- Lower shell of a 25 g folding quadcopter; holds four arms, board and cell. Datum: centre axis, heights from the ground, nose at -y.
- Arm barrels, 8.6 mm outside, 6.7 mm bore, start at height 11.6 on axes 23.2 mm out on the diagonals. Their shoulders (radius 5.3, heights 12.5 to 16.4, the open one's to 17.6) land at 179° open and 153° folded, from the outward diagonal.
- Cam in each barrel: radius 2.38 above height 20.2, 45° ramps, met at -45°. Hold the arm open against 1.2 mN m.
- Load: 20 N, 16.6 mm from the hinge.
- Frame posts, 2.8 mm, end at 11.5 on the hinge axes, screwed from below.
- Board underside 19.6; screws (±15, ∓3.9), pin holes (±4.8, ±12.6).
- Cell, 22 x 17 x 9 mm, enters from below; cover seats at 8.3, screws (0, ±10.2).
- Switch lever at the tail, charging plug at -x, near height 17.5.
- Two 0.5 mm motor leads cross the wall on each diagonal, at height 18.
- 200,000 yearly.

The stops come first. 20 N at 16.6 mm is 332 N mm, or 67 N on a shoulder 4.9 mm from the hinge. A buttress on the wall takes it over 0.75 x 3.9 mm, at 23 MPa, and the lower lugs keep their full 10.3 mm width back to the wall.

I mould it in ABS with 0.9 mm walls and 1° of draft. The ways for lever and plug run out at the top edge, so that the mould can open straight. Only their lower corners are rounded: the same 0.5 mm on the upper ones would narrow the lever's way from 5 to 4.6 mm at the edge, an undercut of 0.2 mm a side.

From each lug a 9.5 mm leaf rises into the barrel and clicks over the cam. It tapers upward and has a 0.4 mm fillet at its root, where it bends most. Opposite stands a 200° collar, 6.64 mm across, which carries the barrel with about 0.05 mm of play and centres the frame's post.

The board lies on two screw bosses and two ribs with 1 mm pins. A hatch of 26.8 x 18 mm, 17.6 between the cover's bosses, passes the cell, and two slots give it air.

The part in build123d (millimetres):

```python
"""Body."""

import math
from build123d import *

HINGE_R = 23.2  # centre to fold hinge
CORNERS = (225, 315, 45, 135)
DRAFT = 1
WALL = 0.9  # ABS shells
PLAY = 0.1  # a side, between mouldings
LEAD_IN = 0.3
TUB_R, TUB_TOP = 17.6, 19
FLOOR_Z = 10.6
FLOOR_TOP = FLOOR_Z + WALL
BAND = (17.2, 18.4)  # half axes of the band between the lower lugs
BAY, BAY_CORNER, BAY_Z = (29.2, 23.2), 1.8, 8.3
HATCH = (26.8, 18)  # the cell passes through the floor
COVER_SCREWS, COVER_BOSS_TOP = [(0, -10.2), (0, 10.2)], 14
SLOT, SLOT_Y = (8, 1), 14.6  # air for the cell, in the floor beside the bay: a pin put through them misses it
LUG_R = 5.15
LOWER_NECK = 2 * LUG_R  # carries the stop's load
LOWER_LUG_TOP = 12.2
CUP_R = 4.4  # the barrel's ends lie in cups of the lugs
POST_R = 1.4
SEAT_PLAY = 0.05  # a side, between the frame's post and the collar
COLLAR_R, COLLAR_H, COLLAR_ARC = 3.32, 2.3, 200  # lower bearing, inside the barrel; it also seats the post
WAY_Z = 17.6
WAY_W = 2.4
NOTCH_Z = WAY_Z - 0.3  # where the leads cross the body's wall
STOP_FROM, STOP_TO, STOP_R = 153, 179, 4.55  # buttress on the body's wall, behind the barrel
LEAF_AT = -45
LEAF = [  # height, radii of its back, flank and crest, half widths of its back and crest
    (FLOOR_TOP, 1.8, 2.55, 3.19, 2.05, 0.8),
    (19.2, 2.3, 2.6, 3.11, 1.4, 0.65),
    (19.9, 2.33, 2.5, 3.1, 0.95, 0.36),
    (20.5, 2.38, 2.5, 3.09, 0.93, 0.35),
    (21, 2.43, 2.5, 2.75, 0.8, 0.3),
]
LEAF_FILLET = 0.4  # at its root
SEAM = 16.4
PILOT_D, CLEAR_D, BOSS_R = 1.1, 1.6, 1.4
PILOT_DEPTH = 4.8
BOARD_T = 0.8
BOARD_Z = 19.6
BOARD_SCREWS = [(15, -3.9), (-15, 3.9)]
BOARD_PINS = [(4.8, 12.6), (-4.8, -12.6)]
PIN_D = 1
RIB_T = 1.2
SWITCH_AT = (-2.6, 12.2)
LEVER, LEVER_TRAVEL = (2, 4, 1.5), 2
SOCKET_AT = (-11, -5.8)
SOCKET = (4.25, 5.5, 3.5)
ON_FLOOR = (Align.CENTER, Align.CENTER, Align.MIN)
HANGING = (Align.CENTER, Align.CENTER, Align.MAX)
FROM_BELOW = Rot(180, 0, 0)


def lean(height):
    """What the draft takes over that height."""
    return height * math.tan(math.radians(DRAFT))


def polar(r, angle, y=0):
    a = math.radians(angle)
    return (r * math.cos(a) - y * math.sin(a), r * math.sin(a) + y * math.cos(a))


def upright(points, angle=0, x=0):
    """An outline of (radius, height) in the upright plane at that angle, about the axis at x."""
    with BuildSketch(Plane((x, 0, 0), polar(1, angle) + (0,), polar(1, angle - 90) + (0,))) as outline:
        Polygon(*points, align=None)
    return outline.sketch


def band(r0, r1, z0, z1, angle=0):
    return upright([(r0, z0), (r1, z0), (r1, z1), (r0, z1)], angle)


def sector(r0, r1, start, arc, z):
    """A level piece of a ring."""
    with BuildSketch(Plane.XY.offset(z)) as outline:
        Polygon((0, 0), polar(2 * r1, start), polar(2 * r1, start + arc), align=None)
        Circle(r1, mode=Mode.INTERSECT)
        Circle(r0, mode=Mode.SUBTRACT)
    return outline.sketch


def level_edges(builder, z):
    """The edges that lie at that height, shortest first."""
    return builder.edges().filter_by(Plane.XY).filter_by_position(Axis.Z, z - 0.001, z + 0.001).sort_by(SortBy.LENGTH)


def lug_outline(z, wall_r, neck):
    """A lug about its hinge, with the neck that reaches back into the round wall."""
    with BuildSketch(Plane.XY.offset(z)) as outline:
        Rectangle(HINGE_R, neck, align=(Align.MAX, Align.CENTER))
        Circle(LUG_R)
        with Locations((-HINGE_R, 0)):
            Circle(wall_r - WALL / 2, mode=Mode.SUBTRACT)
    return outline.sketch


def socket_place():
    return Pos(*SOCKET_AT, BOARD_Z) * Rot(0, 0, 90)


def wall_openings():
    """Ways through the wall: at the tail for the switch's lever, at -x for the charging plug."""
    with BuildPart() as openings:
        with Locations((*SWITCH_AT, TUB_TOP + PLAY)):
            Box(LEVER[0] + LEVER_TRAVEL + 1, TUB_R, LEVER[2] + 1.5, align=(Align.CENTER, Align.MIN, Align.MAX))
        with Locations(socket_place() * Pos(0, 0, -SOCKET[2] / 2)):
            Box(SOCKET[0] + 0.4, TUB_R, SOCKET[2] + 0.4, align=(Align.CENTER, Align.MIN, Align.CENTER))
        # Only the lower corners: the sides run straight up to the wall's edge, so that the mould can open.
        fillet(openings.edges().filter_by(lambda edge: edge.length > TUB_R - 1).filter_by_position(Axis.Z, 0, TUB_TOP), 0.5)
    return openings.part


def leaf_section(z, back, flank, crest, side, nose):
    with BuildSketch(Plane.XY.offset(z).rotated((0, 0, LEAF_AT))) as outline:
        Polygon((back, -side), (flank, -side), (crest, -nose), (crest, nose), (flank, side), (back, side), align=None)
    return outline.sketch


def buttress_outline():
    with BuildSketch(Plane.XY.offset(SEAM)) as outline:
        add(sector(STOP_R, 2 * STOP_R, STOP_FROM, STOP_TO - STOP_FROM, 0))
        with Locations((-HINGE_R, 0)):
            Circle(TUB_R - WALL / 2, mode=Mode.SUBTRACT)
    return outline.sketch


def lower_lug():
    with BuildPart() as lug:
        extrude(lug_outline(FLOOR_Z, TUB_R, LOWER_NECK), LOWER_LUG_TOP - FLOOR_Z)
        for z in (FLOOR_Z, LOWER_LUG_TOP):
            fillet(level_edges(lug, z).sort_by(Axis.X)[1:], 0.3)
        revolve(band(0, CUP_R, FLOOR_TOP, LOWER_LUG_TOP), Axis.Z, mode=Mode.SUBTRACT)  # for the barrel's end
        loft([leaf_section(*row) for row in LEAF], ruled=True)
        fillet(level_edges(lug, FLOOR_TOP).filter_by(GeomType.LINE), LEAF_FILLET)
        seat, top = POST_R + SEAT_PLAY, FLOOR_TOP + COLLAR_H
        collar = [(seat, FLOOR_TOP), (COLLAR_R, FLOOR_TOP), (COLLAR_R, top - LEAD_IN), (COLLAR_R - LEAD_IN, top), (seat + LEAD_IN, top), (seat, top - LEAD_IN)]
        revolve(upright(collar, LEAF_AT + 180 - COLLAR_ARC / 2), Axis.Z, COLLAR_ARC)
        extrude(buttress_outline(), SEAM - LOWER_LUG_TOP, dir=(0, 0, -1), taper=-DRAFT)
        extrude(buttress_outline(), NOTCH_Z - SEAM, dir=(0, 0, 1), taper=DRAFT)
        Cylinder(CLEAR_D / 2, FLOOR_TOP, align=ON_FLOOR, mode=Mode.SUBTRACT)
    return lug.part


with BuildPart() as body:
    height = TUB_TOP - FLOOR_TOP
    revolve(upright([(0, FLOOR_Z), (TUB_R, FLOOR_Z), (TUB_R, FLOOR_TOP), (TUB_R - lean(height), TUB_TOP), (0, TUB_TOP)]), Axis.Z)
    with BuildSketch(Plane.XY.offset(FLOOR_Z)):
        Ellipse(*BAND)
    extrude(amount=LOWER_LUG_TOP - FLOOR_Z)
    inside = TUB_R - WALL - lean(height)
    revolve(upright([(0, FLOOR_TOP), (inside - lean(height), FLOOR_TOP), (inside, TUB_TOP), (0, TUB_TOP)]), Axis.Z, mode=Mode.SUBTRACT)
    fillet(min(level_edges(body, FLOOR_TOP), key=lambda edge: edge.radius), 0.3)
    with PolarLocations(HINGE_R, 4, CORNERS[0]):
        add(lower_lug())
    # Cell bay
    with BuildSketch(Plane.XY.offset(BAY_Z)):
        RectangleRounded(*BAY, BAY_CORNER)
        RectangleRounded(BAY[0] - 2 * WALL, BAY[1] - 2 * WALL, BAY_CORNER - WALL, mode=Mode.SUBTRACT)
    extrude(amount=FLOOR_Z - BAY_Z)
    with BuildSketch(Plane.XY.offset(FLOOR_Z)):
        RectangleRounded(*HATCH, 1)
    extrude(amount=WALL, mode=Mode.SUBTRACT)
    with BuildSketch(Plane.XY.offset(FLOOR_Z)):
        with GridLocations(0, 2 * SLOT_Y, 1, 2):
            SlotOverall(*SLOT)
    extrude(amount=WALL, mode=Mode.SUBTRACT)
    with Locations((0, 0, FLOOR_TOP)), Locations(*COVER_SCREWS):
        Cone(BOSS_R, BOSS_R - lean(COVER_BOSS_TOP - FLOOR_TOP), COVER_BOSS_TOP - FLOOR_TOP, align=ON_FLOOR)
        Cone(BOSS_R - lean(FLOOR_TOP - BAY_Z), BOSS_R, FLOOR_TOP - BAY_Z, align=HANGING)
    with Locations((0, 0, BAY_Z)), Locations(*COVER_SCREWS), Locations(FROM_BELOW):
        CounterSinkHole(PILOT_D / 2, PILOT_D / 2 + 0.15, PILOT_DEPTH, 60)
    # The board lies on two screw bosses and two ribs with pins.
    with BuildSketch(Plane.XY.offset(BOARD_Z)):
        with Locations(*BOARD_SCREWS):
            Circle(BOSS_R)
        with Locations(*BOARD_PINS):
            Rectangle(2 * BOSS_R, RIB_T)
    extrude(amount=FLOOR_TOP - BOARD_Z, taper=-DRAFT)
    with Locations((0, 0, BOARD_Z)):
        with Locations(*BOARD_PINS):
            Cone(PIN_D / 2, PIN_D / 2 - 0.05, BOARD_T + 0.4, align=ON_FLOOR)
        with Locations(*BOARD_SCREWS):
            CounterSinkHole(PILOT_D / 2, PILOT_D / 2 + 0.15, PILOT_DEPTH, 60)
    with Locations((0, 0, NOTCH_Z)), PolarLocations(TUB_R, 4, CORNERS[0]):
        Box(4 * WALL, WAY_W, height, align=ON_FLOOR, mode=Mode.SUBTRACT)  # motor leads
    add(wall_openings(), mode=Mode.SUBTRACT)

result = body.part
```
